A writing desk in Louis XV style needs its rear left support, which also ties the side, the back and the top together. From the case's outer rear corner at the floor, with x inward, y forward and z up: an 18 mm side panel, flush outside, meets it at y = 40. Two rails, 22 mm thick, fill y = 12–34 and end at x = 40, at z = 373–423 and 672–722. A 12 mm back panel lies flush with the rear face, reaches outward to x = 22 and starts at z = 377. The desk's top rests on it at z = 908. Expect 400 N downward and 100 N sideways at the floor. Up to 20 mm of bulge outside the case is allowed. The works makes 200 desks a year, with one such piece in each.

The post has to run from the floor to the top at 908 mm, so I make it in one length of cherry, routed from a square blank with the grain upright. Below 372 mm it is a cabriole leg, shaped alike on its outer and rear faces. Its slim part, about 27 mm square at 125 mm up, sees roughly 4 MPa from the sideways push, and about as much again from the load above, because the foot stands off the leg's centre line.

Above that it is 40 mm square. A rebate 12 mm deep and 18 mm wide takes the back panel, with four 2.1 mm pilot holes along its middle for screws. Each rail gets two 8 mm dowels on its centre line, which leaves 7 mm of wood between the holes and the rebate. Three more dowels join the side, and one stands upright into the top.

CAD program (CadQuery, mm):

```python
"""Rear leg left. Origin at the brief's corner, x inward and z up, but y runs backward: the post lies at negative y."""

import cadquery as cq

WIDTH, DEPTH, HEIGHT, DECK = 850, 400, 926, 744
POST = 40
DECK_T = 22
SIDE_T, TOP_T = 18, 18
OUT = WIDTH / 2
INNER = OUT - POST
UNDER_TOP, UNDER_DECK = HEIGHT - TOP_T, DECK - DECK_T
PILOT_D = 2.1
KNEE_TOP, EAR = 372, 331
LEG_OUTER = [(0, KNEE_TOP), (6, 352), (10, 320), (4.5, 260), (-3, 199), (-8, 125), (-2.5, 50), (7, 0)]
LEG_INNER = [(0, EAR), (4.5, 323), (7.5, 310), (8, 290), (5, 235), (3, 170), (6.5, 100), (13, 50), (22, 0)]
APRON_TOP = 391
DIVIDER_T = 18
BACK_T, BACK_LAP, BACK_SCREW_L = 12, 18, 30
REAR_RAIL_T, REAR_RAIL_H = 22, 50
BACK_Y, BACK_Z = DEPTH - BACK_T, KNEE_TOP + 5
REAR_RAIL_Y, REAR_RAIL_Z = BACK_Y - REAR_RAIL_T, [APRON_TOP - DIVIDER_T, UNDER_DECK - REAR_RAIL_H]
BACK_SCREW_X, BACK_SCREW_Z = INNER + BACK_LAP / 2, [435, 580, 735, 880]
DOWEL_D, DOWEL_L, TOP_DOWEL_IN = 8, 35, 11
DOWEL_X = OUT - SIDE_T / 2
REAR_DOWEL_Z = [460, 620, 840]
TOP_DOWEL_Y = [285, 330, 380]
REAR_RAIL_DOWELS = [(REAR_RAIL_T / 2, z) for z in (12, REAR_RAIL_H - 12)]


def block(x, y, z):
    """A box between three pairs of faces."""
    return cq.Workplane("XY", origin=(x[0], y[0], z[0])).box(
        x[1] - x[0], y[1] - y[0], z[1] - z[0], centered=False
    )


def holes(plane, origin, points, d, depth):
    return cq.Workplane(plane, origin=origin).pushPoints(points).circle(d / 2).extrude(depth)


def leg_profile(plane):
    """The cabriole profile, extruded to both sides of the plane."""
    inner = [(x - POST, z) for x, z in reversed(LEG_INNER)]
    return (
        cq.Workplane(plane)
        .moveTo(*LEG_OUTER[0])
        .spline(LEG_OUTER[1:], includeCurrent=True)
        .lineTo(*inner[0])
        .spline(inner[1:], includeCurrent=True)
        .lineTo(-POST, KNEE_TOP)
        .close()
        .extrude(2 * POST, both=True)
    )


# one profile cut from two sides, origin under the post's outer corner
side = cq.Plane(origin=(0, 0, 0), xDir=(-1, 0, 0), normal=(0, 1, 0))
leg = leg_profile(side).intersect(leg_profile("YZ"))
leg = leg.union(block((0, POST), (-POST, 0), (KNEE_TOP, UNDER_TOP)))

# rebate for the back
rebate = block(
    (POST - BACK_LAP, POST + BACK_LAP), (-BACK_T, 0), (BACK_Z, BACK_Z + HEIGHT)
).edges("|Y").fillet(5)
leg = leg.cut(rebate)

back_screws = [(OUT - BACK_SCREW_X, z) for z in BACK_SCREW_Z]
leg = leg.cut(holes("XZ", (0, -BACK_T, 0), back_screws, PILOT_D, BACK_SCREW_L - BACK_T + 1))

dowel_depth = DOWEL_L / 2 + 1
rail_dowels = [(REAR_RAIL_Y + dy - DEPTH, z + dz) for z in REAR_RAIL_Z for dy, dz in REAR_RAIL_DOWELS]
leg = leg.cut(holes("YZ", (POST, 0, 0), rail_dowels, DOWEL_D, -dowel_depth))

side_dowels = [(OUT - DOWEL_X, z) for z in REAR_DOWEL_Z]
leg = leg.cut(holes("XZ", (0, -POST, 0), side_dowels, DOWEL_D, -dowel_depth))

top_dowel = [(OUT - DOWEL_X, TOP_DOWEL_Y[-1] - DEPTH)]
leg = leg.cut(holes("XY", (0, 0, UNDER_TOP), top_dowel, DOWEL_D, -(DOWEL_L - TOP_DOWEL_IN + 1)))

result = leg
```
